- Steadies a thin propeller shaft partway along its stern tube, so that it doesn't whirl.
- Shaft: 6.0 mm ground stainless, up to 8,000 rpm either way.
- Tube: 9.6 mm bore. The bush is pushed in from the aft end, past 290 mm of tube for the farthest one.
- Spacer tubes, 9.53 mm outside and 7.94 mm inside, butt against both ends and fix its place.
- The tube is packed with soft grease, which must be able to pass the bush.
- Side load is only the shaft's own unbalance; thrust is taken elsewhere.
- Water can work in from the tube's aft end.
- 120 a year.

At 8,000 rpm a 6 mm shaft rubs at π x 0.006 x 133 = 2.5 m/s, lightly loaded and in grease. Acetal suits that, doesn't rust, and turns cleanly from rod.

The outside is 9.4 mm, 0.2 mm under the tube's bore, so the bush slides in by hand over the whole distance. The spacers hold it endways, so it needs no press fit or shoulder. The bore is reamed to 6.1 mm for a running fit. Length is 12 mm, twice the shaft's diameter.

A 2 mm wide groove runs the full length of the bore and reaches 3.65 mm from the axis. That is inside the spacers' 3.97 mm radius, so the groove opens into the grease at both ends instead of against a spacer's wall. About 0.9 mm of acetal remains outside it. Both ends have 0.3 mm chamfers, inside and out, to help bush and shaft enter.

The model, in CadQuery:

```python
"""Middle bush."""

import cadquery as cq

SMALL_LEAD_IN = 0.3
STEADY_D = 9.4
STEADY_BORE = 6.1
STEADY_L = 12
GREASE_WAY = (2, 3.65)  # width, and reach from the axis, of the groove in each of the shaft's bushes


def sleeve(outside, inside, length, lead_in, mouth):
    """A tube from z = 0 with its outer edges and its mouths chamfered."""
    return (
        cq.Workplane("XY")
        .circle(outside / 2)
        .extrude(length)
        .edges("%CIRCLE")
        .chamfer(lead_in)
        .faces(">Z")
        .workplane()
        .hole(inside)
        .edges("%CIRCLE")
        .edges(cq.selectors.RadiusNthSelector(0))
        .chamfer(mouth)
    )


def grease_way():
    return cq.Workplane("XY").box(
        GREASE_WAY[1], GREASE_WAY[0], 3 * STEADY_L, centered=(False, True, True)
    )


bush = sleeve(STEADY_D, STEADY_BORE, STEADY_L, SMALL_LEAD_IN, SMALL_LEAD_IN).cut(grease_way())

result = bush
```
